- Joins a mower's blade disc to its motor shaft. The disc must come off without disturbing the shaft joint.
- Datum: the shaft's lower end, z up. The shaft is 8 mm across with a flat 3 mm from its axis, and has an M4 thread in its end.
- The plastic disc has a 16.1 mm bore and is 3 mm thick there, with its top face at z = -0.5. Three 4.5 mm holes lie at radius 15. M4 x 10 screws come from below.
- A collar on the disc leaves radius 25 free.
- Above, four screw heads at radius 18 hang down to z = 7.9, and a fixed shield lies at z = 11.
- 2,800 rpm; 0.17 N·m, 0.4 peak, with shocks from sticks and stones.
- Wet grass. 100,000 a year.

The flat on an 8 mm shaft is small: if it carried the peak of 0.4 N·m alone, its loaded edge would see about 230 N, again and again. A plastic hub would creep under its screw, leave the flat that load and wear loose, so the hub is metal. Die-cast A380 gives the D-shaped bore straight from the mould; only the three M4 threads are drilled and tapped afterwards.

The bore is 8.1 mm at the shaft's end, with its flat 3.05 mm from the axis, and widens slightly upward for the mould's core. Below it a 3.5 mm web closes the hub, and one screw through it draws the hub against the shaft's end. Even precise die casting varies by about 0.05 mm either way: a bore of 8.02 mm could come out at 7.97 mm and jam on the shaft, while this one keeps at least 0.05 mm of play. The screw's clamping keeps the looser hub still: tightened to 1.6 N·m, it presses with about 2 kN, and at a friction of 0.15 and a mean radius of 3 mm that holds 0.9 N·m, over twice the peak. The flat takes harder shocks.

A spigot of 15.9 mm centres the disc, and a flange 42 mm across and 3 mm thick keeps it square. Three bosses rise from the flange, so each disc screw has 7 mm of thread. They end 1.4 mm below the screw heads above. The disc then comes off with its own three screws, while the hub stays on the shaft.

CAD program (build123d, mm):

```python
"""Disc hub. The shaft's lower end, the brief's datum, lies at z = 66.5 here."""

from math import atan2, cos, radians, sin, tan
from build123d import *

DRAFT = 1.0
SHAFT_D = 8
BORE_PLAY = 0.1  # the bore is used as cast, and varies by 0.05 either way
SHAFT_END = 66.5
CUT_Z = 60
DISC_SCREW_R = 15
HUB_D = 16


def lean(height, draft=DRAFT):
    """What a drafted wall gains or loses over a height."""
    return abs(height) * tan(radians(draft))


def polar(r, angle, centre=(0, 0)):
    return centre[0] + r * cos(radians(angle)), centre[1] + r * sin(radians(angle))


def round_about(r, count, first=0, centre=(0, 0)):
    return [polar(r, first + 360 * k / count, centre) for k in range(count)]


def outline(corners, radius=0, grow=0, plane=Plane.XY):
    """A face through corners (x, y) or (x, y, radius), counter-clockwise, rounded and grown outward."""
    points, edges, ends = [Vector(c[0], c[1]) for c in corners], [], []
    for k, corner in enumerate(points):
        before, after = (corner - points[k - 1]).normalized(), (points[(k + 1) % len(points)] - corner).normalized()
        turn = atan2(before.cross(after).Z, before.dot(after))
        out = (before + after).normalized().cross(Vector(0, 0, 1))
        tip, r = corner + out * (grow / cos(turn / 2)), corners[k][2] if len(corners[k]) > 2 else radius
        r = max(r + (grow if turn > 0 else -grow), 0.4) if r else 0
        reach = r * tan(abs(turn) / 2)
        ends.append((tip - before * reach, tip + after * reach))
        if r:
            edges.append(Edge.make_tangent_arc(ends[-1][0], before, ends[-1][1]))
    edges += [Edge.make_line(ends[k - 1][1], ends[k][0]) for k in range(len(ends)) if (ends[k - 1][1] - ends[k][0]).length > 1e-6]
    face = Face(Wire(edges))
    return plane * (face if face.normal_at().Z > 0 else -face)


def oblong(centre, size):
    return [(centre[0] + a * size[0] / 2, centre[1] + b * size[1] / 2) for a, b in ((-1, -1), (1, -1), (1, 1), (-1, 1))]


def block(corners, radius, foot, tip, grow=0, draft=DRAFT, plane=Plane.XY):
    """An outline at height foot, drawn to height tip and narrowing by the draft."""
    face = outline(corners, radius, grow, plane.offset(foot))
    face = face if tip > foot else -face
    return Solid.extrude_taper(face, plane.z_dir * (tip - foot), draft) if draft else Solid.extrude(face, plane.z_dir * (tip - foot))


def post(at, d, tip, foot, draft=DRAFT, plane=Plane.XY):
    """A round post or hole of diameter d at height tip, which widens by the draft toward height foot."""
    base = Plane(plane.from_local_coords((at[0], at[1], tip)), z_dir=plane.z_dir * (1 if foot > tip else -1))
    if draft:
        return Solid.make_cone(d / 2, d / 2 + lean(foot - tip, draft), abs(foot - tip), base)
    return Solid.make_cylinder(d / 2, abs(foot - tip), base)


def half_section(points):
    """Half the section of a round piece, from points (r, z) or (r, z, corner radius)."""
    return outline(points, plane=Plane.XZ)


def d_shaft(d, foot, tip, draft=0.0, play=0.0):
    """A round shaft with one flat, or the bore for it, with play across."""
    flat = block(oblong((0.875 * d + play / 2, 0), (d, 2 * d)), 0, tip, foot, draft=draft)
    return post((0, 0), d + play, tip, foot, draft) - flat


def hub_casting():
    plate = CUT_Z + 6
    with BuildPart() as hub:
        revolve(half_section([(0, plate - 3), (HUB_D / 2 - 0.2, plate - 3, 0.5), (HUB_D / 2 - 0.05, plate), (21, plate), (20.9, plate + 3, 0.8), (7.6, plate + 3, 1), (7.3, plate + 10, 0.8), (0, plate + 10)]), Axis.Z)
        add([post(at, 8.6, plate + 7, plate + 2, 3) for at in round_about(DISC_SCREW_R, 3, 60)])
        add(d_shaft(SHAFT_D, plate + 11, SHAFT_END, 0.6, BORE_PLAY), mode=Mode.SUBTRACT)
        add(post((0, 0), 4.5, plate - 4, plate + 1, 0), mode=Mode.SUBTRACT)
    return hub.part


with BuildPart() as hub:
    add(hub_casting())
    add([post(at, 4, CUT_Z + 5, CUT_Z + 14, 0) for at in round_about(DISC_SCREW_R, 3, 60)], mode=Mode.SUBTRACT)  # M4

result = hub.part
```
